Crews carry the crawler by a rail at its rear. On each side one block ties that rail to the deck; design it. The datum is on the deck's top face, midway between the two M5 threads meant for the block, which lie 26 ahead and 26 behind.

A steel bar runs alongside, its inner face 31.5 outboard. Its four 4.5 mm holes are 6 up, at 7 and 21 to each side of the datum; M4 screws come through them from the rail and reach 10.5 mm inward. A deck screw, 7 mm across its head, sits 12 behind and 4 outboard, and must stay within reach of a key. The deck slopes away from 4 outboard, and a raised case begins 22 inboard.

The rail pulls up with 140 N, acting 116 behind and 41 outboard. Wet, hosed down; 240 a year.

The deck screw sits just where a plain block would cover it, so the block is a U. Two fingers, 16 mm wide, reach in to the M5 threads, and a web 16 mm deep joins them along the bar and holds the four M4 threads. The deck screw stays open between the fingers.

Lifting puts most load on the rear finger: 140 × (116 + 26) / 52 = 382 N upward. It acts 41 mm outboard of the screw, while the finger's heel is only 8 mm inboard. That prying raises the screw's pull to 382 × 49 / 8 = 2,340 N, or 165 MPa in an M5, which stainless screws bear.

The finger bends with 382 × 41 = 15.7 N m at its hole. At 10 mm thick it has 175 mm³ there and sees 90 MPa, well within 6061-T6.

It is milled from plate, tumbled to take off sharp edges near hands, and left bare.

CAD program (build123d, mm):

```python
"""Rail block."""

import functools
import math
from build123d import *

SIDES = (1, -1)
UP = (0, 0, 1)
PITCH = {1.6: 0.35, 2: 0.4, 2.5: 0.45, 3: 0.5, 4: 0.7, 5: 0.8, 6: 1, 8: 1.25}  # ISO metric coarse
CLEAR = {1.6: 1.8, 2: 2.4, 2.5: 2.9, 3: 3.4, 4: 4.5, 5: 5.5, 6: 6.6, 8: 9}
TOP_Z = 182
RAIL_Z = 188
RAIL_X = 73.5
RAIL_END_Y = 127
RAIL_ROD_SCREWS = [RAIL_END_Y + 8 + 14 * k for k in range(4)]
RAIL_SCREW_X = 42
RAIL_LUG_W = 16
RAIL_BLOCK_Y, RAIL_BLOCK_T, RAIL_FINGER_Y, RAIL_THREAD = sum(RAIL_ROD_SCREWS) / len(RAIL_ROD_SCREWS), 10, 26, 11.5
Z_MIN = (Align.CENTER, Align.CENTER, Align.MIN)


def facing(at, way, up=None):
    return Plane(origin=at, x_dir=up, z_dir=way).location


def rounded(*corners):
    """A face through corners (x, y), or (x, y, radius) where it is rounded."""
    points, turns = [Vector(*c[:2]) for c in corners], []
    for k, (p, c) in enumerate(zip(points, corners)):
        a, b = (points[k - 1] - p).normalized(), (points[(k + 1) % len(points)] - p).normalized()
        half, r = math.radians(a.get_angle(b)) / 2, c[2] if len(c) > 2 else 0
        turns.append((p + a * r / math.tan(half), p + (a + b).normalized() * r * (1 / math.sin(half) - 1), p + b * r / math.tan(half)) if r else (p,))
    edges = []
    for here, after in zip(turns, turns[1:] + turns[:1]):
        edges += [Edge.make_three_point_arc(*here)] if len(here) == 3 else []
        edges += [Edge.make_line(here[-1], after[0])] if (here[-1] - after[0]).length > 1e-6 else []
    face = Face(Wire(edges))
    return face if face.normal_at().Z > 0 else -face


def prism(plane, face, amount, mode=Mode.ADD):
    extrude(plane * face, amount=amount, dir=plane.z_dir, mode=mode)


def holes(mouths, way, *steps, lead_in=0):
    """Holes along way from each mouth; each step is (diameter, depth from the mouth)."""
    with Locations(*[facing(at, way) for at in mouths]):
        for d, depth in steps:
            Cylinder(d / 2, depth, align=Z_MIN, mode=Mode.SUBTRACT)
        if lead_in:
            Cone(steps[0][0] / 2 + lead_in, steps[0][0] / 2, lead_in, align=Z_MIN, mode=Mode.SUBTRACT)


def tapped(mouths, way, size, depth):
    """Blind threads, drilled two pitches deeper."""
    holes(mouths, way, (size, depth), (size - PITCH[size], depth + 2 * PITCH[size]))


@functools.cache
def make_rail_block():
    """The rail's four screws go through the bar into its back, and its two fingers take the carrying load into the deck"""
    r, end, y = RAIL_LUG_W / 2, RAIL_X - RAIL_SCREW_X, RAIL_FINGER_Y
    finger = [(end, y + r), (-r, y + r, r), (-r, y - r, r), (end - RAIL_LUG_W, y - r, 6.2)]
    with BuildPart() as block:
        prism(Plane.XY, rounded(*finger, *[(c[0], -c[1], *c[2:]) for c in reversed(finger)]), RAIL_BLOCK_T)
        holes([(0, s * y, 0) for s in SIDES], UP, (CLEAR[5], RAIL_BLOCK_T))
        tapped([(end, at - RAIL_BLOCK_Y, RAIL_Z - TOP_Z) for at in RAIL_ROD_SCREWS], (-1, 0, 0), 4, RAIL_THREAD)
    return block.part


result = make_rail_block()
```
